A transformer's tap switch has pins cast into an epoxy base. A sprung copper ring bridges two neighbouring pins, and each pin also takes a lead from the winding.

Heights are in mm from the base's underside, positive up into the epoxy:

- Pins stand 19.2 apart, centre to centre, and the gap between them should be at least 7.
- The ring, 40 in diameter and silvered, rolls on the pin from z = −1.5 to −15.5 and presses with 9 N.
- The rotor that carries the ring reaches down to z = −21.5. The lead's joint must lie below it.
- The lead has a ring terminal, 1 thick, with a 1.6 lock washer and an M6 × 12 screw from below. Tightening must not turn the pin.
- The epoxy is at least 25 deep here and must cover the pin's upper end.
- Current is 16.7 A, in oil at up to 100 °C.
- 18 go into each switch: 5,400 a year.

At 16.7 A the current hardly matters: round the screw's hole 85 mm² of brass is left, or 0.2 A/mm². The screw and the spacing set the size. A 12 mm pin keeps 3 mm of wall round an M6 thread and 7.2 mm between neighbours.

Free-cutting brass suits 5,400 small turned pieces a year. Silver plating gives the ring a low-resistance surface to meet.

The pin projects 27 mm. The ring uses the first 15.5 mm, and the foot ends 5.5 mm below the rotor, so the lead's joint is clear of it. The thread is 13 mm deep, and the screw enters 9.4 mm, so it clamps the terminal before it runs out of thread.

Another 17 mm is cast in, which leaves at least 8 mm of epoxy above. This shank is knurled, because a smooth one could turn when the screw is tightened. Its buried end is rounded to 3 mm, since a sharp rim would concentrate both the electric field and the resin's shrinkage stress.

CAD program (FreeCAD, mm):

```python
"""Fixed contact. Its diamond-knurled shank is cast in; the tap lead is screwed to its foot."""

import FreeCAD as App
import Part
from FreeCAD import Vector

M6_CORE, M6_RUN_OUT = 5, 1.7  # core hole, and its depth under the thread
EDGE = 0.5
MOUTH = 0.25  # chamfer beyond an inside thread
DRILL_POINT = 0.3  # its height, in diameters
CONTACT_D = 12
CONTACT_L, CONTACT_SHANK = 27, 17  # free, and cast in
CONTACT_DEPTH = 13  # of its M6 hole


def tapped(depth, m=6, core=M6_CORE, run_out=M6_RUN_OUT):
    """A blind hole from z = 0 downward: countersink, thread, and the core hole under it."""
    r, floor = m / 2, depth + run_out
    down = Vector(0, 0, -1)
    mouth = Part.makeCone(r + MOUTH, r, MOUTH, Vector(0, 0, 0), down)
    thread = Part.makeCylinder(r, depth, Vector(0, 0, 0), down)
    core_hole = Part.makeCylinder(core / 2, floor, Vector(0, 0, 0), down)
    point = Part.makeCone(core / 2, 0, DRILL_POINT * core, Vector(0, 0, -floor), down)
    return mouth.multiFuse([thread, core_hole, point]).removeSplitter()


r = CONTACT_D / 2
part = Part.makeCylinder(r, CONTACT_L + CONTACT_SHANK, Vector(0, 0, -CONTACT_L))
part = part.makeFillet(3, [e for e in part.Edges if e.BoundBox.ZMin > 0])
part = part.makeChamfer(EDGE, [e for e in part.Edges if e.BoundBox.ZMax < 0])

hole = tapped(CONTACT_DEPTH)
hole.Placement = App.Placement(Vector(0, 0, -CONTACT_L), App.Rotation(Vector(1, 0, 0), 180))

result = part.cut(hole)
Part.show(result)
```
